- Seals the lid of an outdoor electrical box against rain; the lid comes off for service.
- Datum: centre of the lid. Its skirts leave 271 x 197 mm inside, and the bends between them and the lid's face have an inside radius of 2 mm.
- The folded lid is open at each corner, over the outermost 3 x 3 mm of that space.
- The box's rim is 270 x 196 mm outside and 1.52 mm thick. Sealant fills its inner corners, flush with the rim and 9 mm along each wall.
- With the lid screwed down on its four posts, 3.32 mm remains between the rim and the lid's inner face.
- The posts stand at ±124.5 and ±66 mm, and are up to 8.1 mm across.
- The gasket must stay in the lid when it is lifted.
- Four a year.

The posts fix the closed gap at 3.32 mm, whatever the fitter's effort. Foam 5 mm thick is then squeezed by 1.68 mm, a third of its thickness: enough to follow an uneven folded rim without being crushed flat. At the rim's outer edge the lid's bend takes up another 0.7 mm, and the squeeze there is just under half.

The outline is 271 x 197 mm, so the skirts locate the gasket. The rim then sinks in from 0.5 to 2.0 mm inside its outer edge. The frame is 6.5 mm wide, which leaves over 4 mm of foam inboard of the rim and stops just short of the posts (129 mm against 128.5 mm). At the lid's open corners nothing presses on the foam's tip; the seal there runs further in, where the lid presses about 5 mm of foam onto the sealant.

It is one closed ring with no joints to leak, and 3 mm radii in the inner corners resist tearing. Closed-cell foam does not soak up rain, and its adhesive back keeps it in the lid. Laser cutting needs no die, which four a year would not repay.

The model, in build123d:

```python
"""Lid gasket. It lies against the lid's skirts, and the box's rim sinks into it."""

from build123d import *

SHEET = 1.52
BOX = (270, 196, 98.2)
LID_SKIRT = 16
LID_PLAY = 0.5
GASKET = 5
GASKET_WIDE = 6.5
LID = (*[size + 2 * (SHEET + LID_PLAY) for size in BOX[:2]], LID_SKIRT)

wide, long = [size - 2 * SHEET for size in LID[:2]]
with BuildPart() as part:
    with BuildSketch():
        Rectangle(wide, long)
        RectangleRounded(wide - 2 * GASKET_WIDE, long - 2 * GASKET_WIDE, 3, mode=Mode.SUBTRACT)
    extrude(amount=GASKET)

result = part.part
```
